Welded to a fixed crossbeam, this bar guides a circuit breaker's truck over 200 mm and bars closing between the end positions. Lengths run rearward from the beam's face, heights from the truck's floor.

- Truck's front wall: outer face at 26 mm at the start, 3 mm thick; slot 5.8 mm wide, 17.2 mm high. The bar must stop the wall there.
- Closing blocker: foot 20 mm long, centred at 143 mm at the start and 343 mm at the end. There it rests at height 10 mm; between them it must stand 7 mm higher. It bars closing after 0.5 mm of lift, due within 1.4 mm of travel.
- Tongue tail, 10 x 5 mm, crossing at 10 mm, height 17, with a 14 mm spring seated round it.
- End stop: 5 mm dowel at 231.5 mm, height 8.5, loaded with 4.6 kN.
- Switch ramp: two M4 screws, 286 and 296 mm, height 10.

The truck's rear wall is at 394 mm. 1,500 a year.

The bar is rail, cam and end stop in one, and all of that lies in a single flat outline. I cut it by laser from 5 mm S355, ream the dowel's seat and zinc plate it with the beam. In the 5.8 mm slot it has 0.4 mm on each side.

The rail is 16.8 mm high and 389 mm long. Two notches, 7 mm deep with floors of 21 mm, let the blocker's foot drop. Their ramps rise 7 mm over 12 mm, so after 1.4 mm of travel the foot has climbed 0.9 × 7/12 = 0.53 mm and closing is barred.

At the beam the bar grows to a head 30 mm above the floor. It stops against the truck's wall above the slot, and leaves room for the tail's window and the spring.

The dowel pulls through the notch near the beam, where 9.8 x 5 mm remain: 94 MPa, and with the bending from its 3.4 mm offset about 290 MPa, against a yield of 355.

The model, in FreeCAD:

```python
"""Guide bar. Lifts the close blocker, and carries the ramp for the position switches.

y runs forward and z up: the beam's face lies at y = 311, the truck's floor at z = 9.
"""

import FreeCAD as App
import Part
from FreeCAD import Vector

SIDES = (1, -1)
CLEAR = {3: 3.4, 4: 4.5, 5: 5.5, 6: 6.6, 8: 9, 10: 11, 12: 13, 16: 17}
SEAT_TIGHT = 0.02
THROUGH = 800
PAN_T = 3
PAN_FRONT_Y = 285
BEAM_Y = (286, 314)
RACK_Z = 26
WEB_Y = BEAM_Y[1] - PAN_T
TRAVEL = 200
GUIDE_T = 5
GUIDE_Z = (9.2, 26)
GUIDE_HEAD_Z = 39
GUIDE_END_Y = -78
SLIDE_PLAY = 0.4
NOTCH_Z, STOP_PIN, STOP_PIN_Z = 19, (5, 16), 17.5
BLOCKER_NOTCH = (21, 12)
TONGUE_Y = 301
TONGUE_T = 5
TONGUE_TAIL_H = 10
RAMP_Y = 20
RAMP_Z = 19
RAMP_FLAT = 10
RAMP_SCREWS = [(RAMP_Y + s * RAMP_FLAT / 2, RAMP_Z) for s in SIDES]
MAIN = (168, 168)


def holes(shape, spots, diameter):
    """Holes along x, right through, at spots (y, z)."""
    return shape.cut([Part.makeCylinder(diameter / 2, 2 * THROUGH, Vector(-THROUGH, y, z), Vector(1, 0, 0))
                      for y, z in spots])


def block(xs, ys, zs):
    return Part.makeBox(xs[1] - xs[0], ys[1] - ys[0], zs[1] - zs[0], Vector(xs[0], ys[0], zs[0]))


def about(middle, width):
    return middle - width / 2, middle + width / 2


STOP_PIN_Y = PAN_FRONT_Y - PAN_T - TRAVEL - STOP_PIN[0] / 2


def notched_bar(floor, ramp):
    """Guides the truck; its notches mark the start and the end of the travel."""
    low, high = GUIDE_Z
    notches = []
    for middle in (MAIN[0], MAIN[0] - TRAVEL):
        rear, fore = about(middle, floor)
        notches += [(fore + ramp, high), (fore, NOTCH_Z), (rear, NOTCH_Z), (rear - ramp, high)]
    corners = [(GUIDE_END_Y, low), (WEB_Y, low), (WEB_Y, GUIDE_HEAD_Z), (PAN_FRONT_Y, GUIDE_HEAD_Z), (PAN_FRONT_Y, high),
               *notches, (GUIDE_END_Y, high)]
    points = [Vector(-GUIDE_T / 2, y, z) for y, z in corners]
    bar = Part.Face(Part.makePolygon(points + points[:1])).extrude(Vector(GUIDE_T, 0, 0))

    rounded = [Vector(0, GUIDE_END_Y, low), Vector(0, WEB_Y, low), Vector(0, GUIDE_END_Y, high)]
    bar = bar.makeFillet(PAN_T, [e for e in bar.Edges
                                 if any((e.CenterOfMass - p).Length < 0.001 for p in rounded)])

    bar = bar.cut(block(about(0, GUIDE_T), about(TONGUE_Y, TONGUE_T + SLIDE_PLAY), about(RACK_Z, TONGUE_TAIL_H + SLIDE_PLAY)))
    return holes(bar, [(STOP_PIN_Y, STOP_PIN_Z)], STOP_PIN[0] - SEAT_TIGHT)


result = holes(notched_bar(*BLOCKER_NOTCH), RAMP_SCREWS, CLEAR[4])
Part.show(result)
```
